- Fixed ring in a camera head whose platform turns endlessly on a friction drive, which can slip. It has two jobs: tell the platform's angle, and keep the platform's bearing in its seat.
- Datum: the pan axis and the top of the bearing's boss.
- Boss: 43 mm across, with three M3 threads at radius 18.2 mm, 120° apart. The bearing's outer ring, 26 mm across, ends flush with its top.
- The turning spindle in the middle is 19.4 mm across.
- An optical switch on the platform looks down at radius 24.5 mm, from 3 mm above the boss's top. Beside the boss the black base lies 9 mm lower.
- Needed: a mark at least every 25°, and one position that can't be mistaken.
- Free radius: 33 mm. 200 a year.

One flat ring can do both jobs. Its 23.6 mm bore overlaps the bearing's outer ring by 1.2 mm all round, and clears the spindle by 2.1 mm.

At 58 mm outside diameter it reaches beyond the boss. The slots, between radii of 22 and 27 mm, therefore lie over the deep black base. The switch sees bright steel, then dark.

Slots 3 mm wide stand at 15 degree pitch. At one place a 9 mm opening takes in two of them, and that marks the home position.

Stainless steel reflects and doesn't rust in trapped damp. At 1 mm thickness it stays flat under three M3 screws and leaves 2 mm to the switch. The laser cuts bore, holes and slots in one setting, so they are true to each other, and tumbling removes the burrs.

The model, in build123d:

```python
"""Code ring. Keeps the pan bearing in its seat; the optical switch counts its slots, and finds the home position by the one that is three times as wide."""

import math
from build123d import *

CODE_R, CODE_SCREW_R, CODE_T, CODE_SLOTS = (11.8, 29), 18.2, 1, 24
UP = (Align.CENTER, Align.CENTER, Align.MIN)
CUT = Mode.SUBTRACT


def ring(radius, angles, z=0):
    return [Pos(radius * math.cos(math.radians(a)), radius * math.sin(math.radians(a)), z) for a in angles]


CODE_SCREWS = ring(CODE_SCREW_R, (90, 210, 330))


def disc(d, t, holes):
    """A round plate with holes (places, diameter)."""
    with BuildPart() as p:
        Cylinder(d / 2, t, align=UP)
        for places, size in holes:
            with Locations(*places):
                Hole(size / 2)
    return p.part


with BuildPart() as p:
    add(disc(2 * CODE_R[1], CODE_T, [([Pos()], 2 * CODE_R[0]), (CODE_SCREWS, 3.4)]))
    with BuildSketch():
        with PolarLocations(CODE_R[1] - 4.5, CODE_SLOTS):
            SlotOverall(5, 3)
        with PolarLocations(CODE_R[1] - 4.5, 1, 180 / CODE_SLOTS):
            RectangleRounded(5, 9, 1.4)
    extrude(amount=CODE_T, mode=CUT)

result = p.part
```
